A hydraulic motor turns a demolition tool through this gear, which meshes with an internal ring of 90 teeth, module 4, at a centre distance of 144 mm, and delivers up to 300 N m. Measured down from the motor's flange, the ring's teeth lie from 22 to 62 mm, the 25 mm shaft has its shoulder at 12 mm and its end at 55 mm, and the floor is at 70 mm, with a rim that rises to 63.6 mm from 180 mm off the ring's axis outward; the shaft carries a key 8 mm wide and 32 mm long whose top is 15.5 mm from the axis, and an M8 thread in its end for a 32 mm retaining plate, 4.76 mm thick, under a 2 mm spring lock washer and a button head 4.4 mm high. The greased gear room sees frequent starts and reversals, and 100 gears are needed a year.

The centre distance fixes the teeth: 144 = 4 x (90 - z) / 2 gives 18, just enough to avoid undercut. The ratio is 5 to 1.

At 300 N m the teeth carry 300 / 0.036 = 8.3 kN. Over the full 40 mm face that is about 170 MPa at the root, well within case-hardened 16MnCr5. The hard surface also resists wear from reversing. The teeth are hobbed, with a blended root.

A 54 mm hub carries on 10 mm above the teeth to reach the shaft's shoulder. It is smaller than the 62 mm root circle, so the hob runs out freely.

Below, a 34 mm recess, 6.5 mm deep, takes the retaining plate and keeps its screw off the floor. The recess's seat lies 0.5 mm beyond the shaft's end, so the plate clamps the gear and not the shaft. The keyway is 0.3 mm deeper than the key, which therefore drives on its sides.

The model, in FreeCAD:

```python
"""Pinion. z = 0 is its lower end, 62 mm below the motor's flange, and z points up toward the motor."""

import math
import FreeCAD as App
import Part
from FreeCAD import Vector


def polar(radius, angle):
    return Vector(radius * math.cos(math.radians(angle)), radius * math.sin(math.radians(angle)), 0)


MODULE = 4
PINION_TEETH = 18
BACKLASH = 0.2
ROOT_BLEND = 1.8
SHAFT_D = 25
KEY_W = 8
KEY_TOP = 15.5
PINION_L, PINION_W, PINION_HUB, PINION_RECESS_D, PINION_RECESS = 50, 40, 54, 34, 6.5
PINION_OUTSIDE = [(PINION_HUB, PINION_L, 0.5), (PINION_HUB, PINION_W, 0), (MODULE * (PINION_TEETH + 2), PINION_W, 0.5), (MODULE * (PINION_TEETH + 2), 0, 0.5)]
PINION_INSIDE = [(SHAFT_D, PINION_L, 0.5), (SHAFT_D, PINION_RECESS, 0.5), (PINION_RECESS_D, PINION_RECESS, 0), (PINION_RECESS_D, 0, 0.5)]


def half_section(outside, inside):
    """The half section of a turned piece, from (diameter, z, chamfer) of its corners from the top down."""
    ring = [*outside, *reversed(inside)]
    points, broken = [Vector(d / 2, 0, z) for d, z, _ in ring], []
    for k, (point, (_, _, size)) in enumerate(zip(points, ring)):
        if size:
            for n in (k - 1, k + 1):
                broken.append(point + (points[n % len(ring)] - point).normalize() * size)
        else:
            broken.append(point)
    return Part.Face(Part.makePolygon(broken + [broken[0]]))


def involute_teeth(teeth, root, tip, thickness, blend, start=0):
    """A wheel's face with 20 degree involute flanks between two radii; the first tooth stands at the start angle."""
    pitch = MODULE * teeth / 2
    base = pitch * math.cos(math.radians(20))

    def involute(angle):
        return math.tan(angle) - angle

    def half(r):
        return math.degrees(thickness / 2 / pitch + involute(math.radians(20)) - involute(math.acos(min(base / r, 1))))

    radii = [max(root, base) + (tip - max(root, base)) * (k / 4) ** 1.5 for k in range(5)]
    edges, spread = [], math.degrees(blend / root)
    for middle in (start + 360 * k / teeth for k in range(teeth)):
        for side in (-1, 1):
            flank = Part.BSplineCurve()
            flank.interpolate([polar(r, middle + side * half(r)) for r in radii])
            edges.append(flank.toShape())
            edges.append(Part.LineSegment(polar(root + blend, middle + side * half(root)), polar(base, middle + side * half(root))).toShape())
            edges.append(Part.Arc(*(polar(root + up * blend, middle + side * (half(root) + out * spread)) for up, out in ((1, 0), (0.3, 0.3), (0, 1)))).toShape())
        edges.append(Part.Arc(*(polar(tip, middle + k * half(tip)) for k in (-1, 0, 1))).toShape())
        edges.append(Part.Arc(*(polar(root, middle + angle) for angle in (half(root) + spread, 180 / teeth, 360 / teeth - half(root) - spread))).toShape())
    return Part.Face(Part.Wire(Part.sortEdges(edges)[0]))


pitch = MODULE * PINION_TEETH / 2
# the seam of the turned blank lies between two teeth
section = half_section(PINION_OUTSIDE, PINION_INSIDE).rotated(Vector(0, 0, 0), Vector(0, 0, 1), 180 / PINION_TEETH)
blank = section.revolve(Vector(0, 0, 0), Vector(0, 0, 1), 360)
teeth = involute_teeth(PINION_TEETH, pitch - 1.25 * MODULE, pitch + 1.1 * MODULE, math.pi * MODULE / 2 - BACKLASH, ROOT_BLEND).extrude(Vector(0, 0, PINION_L))
keyway = Part.makeBox(KEY_TOP + 0.3, KEY_W, PINION_L, Vector(0, -KEY_W / 2, 0))

result = blank.common(teeth).cut(keyway)
Part.show(result)
```
